A 7 W controller on a server card needs cooling in air of up to 55 °C that moves along the card (x) at 2 m/s. Take the controller's centre as datum. Its lid is 25 square, and a soft pad lies between lid and sink. A port cage ends at x -27.3 and blocks the air's straight way out over y -17 to 13, so the air must turn aside. The board's top edge is at y 19.15. Beyond x 24.7 its lower edge steps up to y -15.85, and the part may not overhang it. Power parts begin at x 37, and 11.5 of height is free above the pad. Two push pins, 2.85 across with 6.8 heads, stand at (-19.2, 14.65) and (19.2, -14.65). Their springs, 5 across, press on the part from 7.3 under the heads with 10.6 N each. The card should stay light. The maker has no casting tools, and needs 20,000 a year.

Aluminium 6063-T6 is light and extrudes well. The extrusion has a 2 thick base and 25 fins, 1 thick and 7.5 high, at 2.45 pitch. That is about five gaps high, which an extrusion die can hold.

These fins stand across the air, so eleven cross-cuts, 1.4 wide, turn them into pins. Air then passes along the card and can turn aside before the cage. Some 261 pins and the base give about 131 cm². At an assumed 25 W/m²K the rise is 7 / (25 x 0.0131) = 21 K, still to be tested.

The piece is 59.8 x 37. Two seats are milled clear of fins for the springs and pin heads; both run out to an edge, so a cutter enters from the side. The 3.2 holes pass the pins freely. One corner is cut away by 12.2 x 7.3, without which the base would overhang the stepped board. Sawing, milling and drilling come before the cross-cuts, while the fins are whole. Tumbling and anodising finish it.

CAD program (CadQuery, mm):

```python
"""Heat sink.

Origin at the lower left corner of its underside, at (-24.5, -18.65) from the controller's centre; z points away from the board.
SINK_X, SINK_Y and PINS are in the card's own axes, where the controller's centre is at (71.6, 29.35).
"""

import cadquery as cq

PLAY = 0.05
SINK_X, SINK_Y = 47.1, 10.7
FINS, FIN_T, FIN_PITCH, FIN_R = 25, 1, 2.45, 0.4
ROWS, ROW_PITCH, CROSS_CUT = 12, 3.2, 1.4
BASE_T, FIN_H = 2, 7.5
SINK_L, SINK_W = (FINS - 1) * FIN_PITCH + FIN_T, ROWS * ROW_PITCH - CROSS_CUT
CORNER_L, CORNER_W, CORNER_R = 12.2, 7.3, 1.25
SEAT_ROWS, FRONT_SEAT_FINS, REAR_SEAT_FINS = 3, 4, 9
PINS = [(52.4, 44), (90.8, 14.7)]
SINK_HOLE = 3.2


def sink_extrusion():
    """The extrusion: base and fins, with round tips and roots."""
    gaps = (
        cq.Workplane("XY", origin=(SINK_L / 2, SINK_W / 2, BASE_T))
        .rarray(FIN_PITCH, 1, FINS - 1, 1)
        .rect(FIN_PITCH - FIN_T, SINK_W)
        .extrude(FIN_H)
    )
    return (
        cq.Workplane("XY")
        .box(SINK_L, SINK_W, BASE_T + FIN_H, centered=False)
        .cut(gaps)
        .edges("|Y")
        .fillet(FIN_R)
    )


CROSS_CUTS = [k * ROW_PITCH - CROSS_CUT / 2 for k in range(1, ROWS)]
SEAT_W = CROSS_CUTS[SEAT_ROWS - 1]
FRONT_SEAT_L, REAR_SEAT_L = [n * FIN_PITCH - FIN_R - PLAY for n in (FRONT_SEAT_FINS, REAR_SEAT_FINS)]
SINK_HOLES = [(x - SINK_X, y - SINK_Y) for x, y in PINS]

# cross cuts and the push pins' seats
cross_cuts = (
    cq.Workplane("XY", origin=(0, 0, BASE_T))
    .pushPoints([(SINK_L / 2, y) for y in CROSS_CUTS])
    .rect(SINK_L, CROSS_CUT)
    .extrude(FIN_H)
)
seats = (
    cq.Workplane("XY", origin=(0, 0, BASE_T))
    .moveTo(0, SINK_W - SEAT_W)
    .rect(FRONT_SEAT_L, SEAT_W, centered=False)
    .moveTo(SINK_L - REAR_SEAT_L, 0)
    .rect(REAR_SEAT_L, SEAT_W, centered=False)
    .extrude(FIN_H)
)

corner = (
    cq.Workplane("XY", origin=(SINK_L, 0, 0))
    .rect(2 * CORNER_L, 2 * CORNER_W)
    .extrude(BASE_T)
    .edges("|Z")
    .fillet(CORNER_R)
)
holes = cq.Workplane("XY").pushPoints(SINK_HOLES).circle(SINK_HOLE / 2).extrude(BASE_T)

result = sink_extrusion().cut(cross_cuts).cut(seats).cut(corner).cut(holes)
```
